This shaft takes drive from a mitre gear in an oil-filled robot wrist to a toothed-belt pulley in the dry room above, with up to 10.6 N m at peak and 3,300 rpm. Along its axis, from the gears' apex, come the gear from 23 to 44 mm, a 15 × 32 × 9 mm bearing to 53 mm, a 20 × 28 × 6 mm lip seal from 54.5 mm with its lip toward the gear, a 15 × 35 × 11 mm bearing from 78 to 89 mm, and the pulley's hub to 103 mm; gear and pulley have 15 mm bores with 5 mm keyways. The belt pulls with about 380 N at 99 mm, the shaft is fitted from the pulley's end through the back of the seal, and 1,500 are needed a year.

Everything on the shaft has a 15 mm bore except the seal, which runs on 20 mm. The seal's track can therefore be a collar between the bearings, from 53 to 78 mm, and each end is clamped against it.

An M6 screw with a washer at either end presses hub and bearing ring onto the collar. The shaft stops 0.3 mm short of both hubs' faces, at 23.3 and 102.7 mm, so the washers bear on the hubs.

The material is C45, turned and tapped from both ends. The collar is hardened and ground for the lip, and the bearing seats are ground to k5. A cone from 18 to 20 mm over the first 2.5 mm opens the lip as the shaft comes through; the 15 mm end passes it without touching.

Each keyseat is 12 mm long and 3 mm deep. Taken as a 12 mm core with the 6 mm screw hole, the shaft sees about 33 MPa in torsion, which C45 bears easily.

The part in OpenSCAD (millimetres):

```openscad
// Long countershaft.

$fn = 96;

PITCH = 1;  // M6
KEY_LENGTH = 12;
KEY_WIDTH = 5;
KEY_DEPTH = 3;  // DIN 6885, in the shaft
SEAT = 15;  // this diameter carries bearings and hubs
BEARING_6002 = 9;  // widths
BEARING_6202RS = 11;
TIGHT = 0.0055;  // on the radius of a bearing's seat: k5 on shafts
LEAD = 0.6;  // lead-in chamfer

MITRE_FRONT = 23;
MITRE_BACK = 44;
BELT_WIDTH = 15;
BELT_PLAY = 1;
PULLEY_FLANGE = 1;
PULLEY_HUB = 14;
BELT_5_Z = 99;
UPPER_DECK = BELT_5_Z - (BELT_WIDTH + BELT_PLAY) / 2 - PULLEY_FLANGE - 1;  // the pulley stands right on a bearing

END_NIP = 0.3;  // the shaft stops this far short of a hub's face, so that the end washer clamps the hub
TRACK = 20;  // the countershaft seal runs here
TRACK_Z = MITRE_BACK + BEARING_6002;  // where the cone begins, from a gear's apex
TRACK_CONE = 2.5;
MITRE_KEY = (MITRE_FRONT + MITRE_BACK) / 2;
PULLEY_KEY = UPPER_DECK + (PULLEY_HUB - END_NIP) / 2;
LONG_BEARING_Z = UPPER_DECK - BEARING_6202RS;

SCREW = 6;
SCREW_LENGTH = 12;
END_WASHER = 2;  // thickness
thread_depth = ceil(SCREW_LENGTH - END_WASHER + 1.5 * PITCH);
core_depth = thread_depth + 2 * PITCH;

low = MITRE_FRONT + END_NIP;
high = UPPER_DECK + PULLEY_HUB - END_NIP;
eps = 1;

// The end screws clamp gear and pulley, each with its bearing, against the collar in the middle.
module shaft_body() {
    r = SEAT / 2 + TIGHT;
    rotate_extrude()
        polygon([
            [0, low],
            [r - LEAD, low],
            [r, low + LEAD],
            [r, TRACK_Z],
            [TRACK / 2 - 1, TRACK_Z],
            [TRACK / 2, TRACK_Z + TRACK_CONE],
            [TRACK / 2, LONG_BEARING_Z],
            [r, LONG_BEARING_Z],
            [r, high - LEAD],
            [r - LEAD, high],
            [0, high]
        ]);
}

module keyseat(z) {
    translate([SEAT / 2 - KEY_DEPTH, 0, z])
        rotate([0, 90, 0])
            linear_extrude(6)
                hull()
                    for (side = [-1, 1])
                        translate([side * (KEY_LENGTH - KEY_WIDTH) / 2, 0])
                            circle(d = KEY_WIDTH);
}

// The thread of a screwed joint, with the core hole beyond it.
module tapped() {
    core = (SCREW - PITCH) / 2;
    rotate_extrude()
        polygon([
            [0, eps],
            [SCREW / 2, eps],
            [SCREW / 2, -thread_depth],
            [core, -thread_depth],
            [core, -core_depth],
            [0, -core_depth - 0.36 * core]
        ]);
}

difference() {
    shaft_body();
    for (z = [MITRE_KEY, PULLEY_KEY])
        keyseat(z);
    translate([0, 0, high])
        tapped();
    translate([0, 0, low])
        rotate([180, 0, 0])
            tapped();
}
```
